A keyboard tray folds up by 80° about a hinge, and this link must hold it there by friction and stop it from going further; 60 are needed a year. From the hinge axis, a fixed shoulder screw sits 12 mm behind and 15 mm above, and a second one on the tray sits 140 mm in front and 4 mm above while the tray is down; each has a shoulder 5.5 mm in diameter and 5 mm long, which also holds a nylon washer 12 mm across and 1.6 mm thick and a disc spring 12.5 mm across and 1.0 mm high, to be squeezed by about 0.1 mm. A hand that pushes the raised tray too far, with 100 N at its edge 226 mm from the hinge axis, loads the link with about 1.5 kN along its length, in dry room air.

The distance between the screws is 152.4 mm with the tray down and 127.7 mm with it up, so the link needs a hole at one end and a slot at the other. It is a flat laser-cut piece of stainless 304.

- **Thickness:** the 5 mm shoulder less washer and squeezed spring leaves 5 - 1.6 - 0.9 = 2.5 mm.
- **Slot:** its centres lie 125.7 and 153.4 mm from the hole. The inner end has 2 mm to spare at 80°, where the tray is to get a stop of its own; the outer end has 1 mm to spare, so it never stops the tray on its way down.
- **Width:** hole and slot are 5.7 mm wide, 0.2 mm over the shoulder. The eye is 13 mm and the slotted end 14 mm wide, so the springs bear fully.
- **Strength:** the raised link's line passes 15.4 mm from the hinge axis, so as the tray's stop it would be pressed with 100 x 226 / 15.4 = 1470 N. The 10 x 2.5 mm shank buckles at about 1.5 kN over 128 mm, which leaves no reserve: the link can't be the stop by itself. To bear five times the load it would need over 4 mm of sheet, and the shoulder has room for 2.5 mm. So the link only holds by friction, and the stop at 80° is asked of the tray arms' designer: a heel on each arm that lands on its hinge bracket. The two heels must take 100 N x 0.226 m = 22.6 Nm, and stay within 14 mm of the hinge axis to pass the fixed screw's head. Until the arms have them, the tray can swing on to about 88°, where the slot's end stops it and the hand can buckle the link.

The part in FreeCAD (millimetres):

```python
"""Tray stay. Disc springs press it on nylon washers, so that the raised tray stays up; the stop at 80 degrees is still to come, between tray arms and hinge brackets.
The origin is the hole's centre, on one face of the sheet; x runs along the link toward the slot."""

import FreeCAD as App
import Part
from FreeCAD import Vector

TRAY_SWING = 80
STAY_PIVOT, STAY_SLIDER = (12, 15), (-140, 4)  # y and z from the tray's axis
STAY_T = 2.5
STAY_SHOULDER = (5.5, 5)


def stay_span(angle):
    """From the stay's pivot to its slider, with the tray raised so far."""
    swing = App.Rotation(Vector(1, 0, 0), -angle)
    return swing.multVec(Vector(0, *STAY_SLIDER)) - Vector(0, *STAY_PIVOT)


def slot(start, end, width):
    """A slot along x, with its end arcs centred on start and end."""
    r = width / 2
    outline = [
        Part.LineSegment(Vector(start, -r, 0), Vector(end, -r, 0)),
        Part.Arc(Vector(end, -r, 0), Vector(end + r, 0, 0), Vector(end, r, 0)),
        Part.LineSegment(Vector(end, r, 0), Vector(start, r, 0)),
        Part.Arc(Vector(start, r, 0), Vector(start - r, 0, 0), Vector(start, -r, 0)),
    ]
    wire = Part.Wire([curve.toShape() for curve in outline])
    return Part.Face(wire).extrude(Vector(0, 0, STAY_T))


# The slot has room to spare at both ends: once the tray arms have their heels, it never stops the tray.
near, far, width = stay_span(TRAY_SWING).Length - 2, stay_span(0).Length + 1, STAY_SHOULDER[0] + 0.2

part = Part.makeBox(near, 10, STAY_T, Vector(0, -5, 0))
part = part.multiFuse([Part.makeCylinder(6.5, STAY_T), slot(near, far, 14)])
part = part.cut(slot(near, far, width))
part = part.cut(Part.makeCylinder(width / 2, STAY_T))

result = part.removeSplitter()
Part.show(result)
```
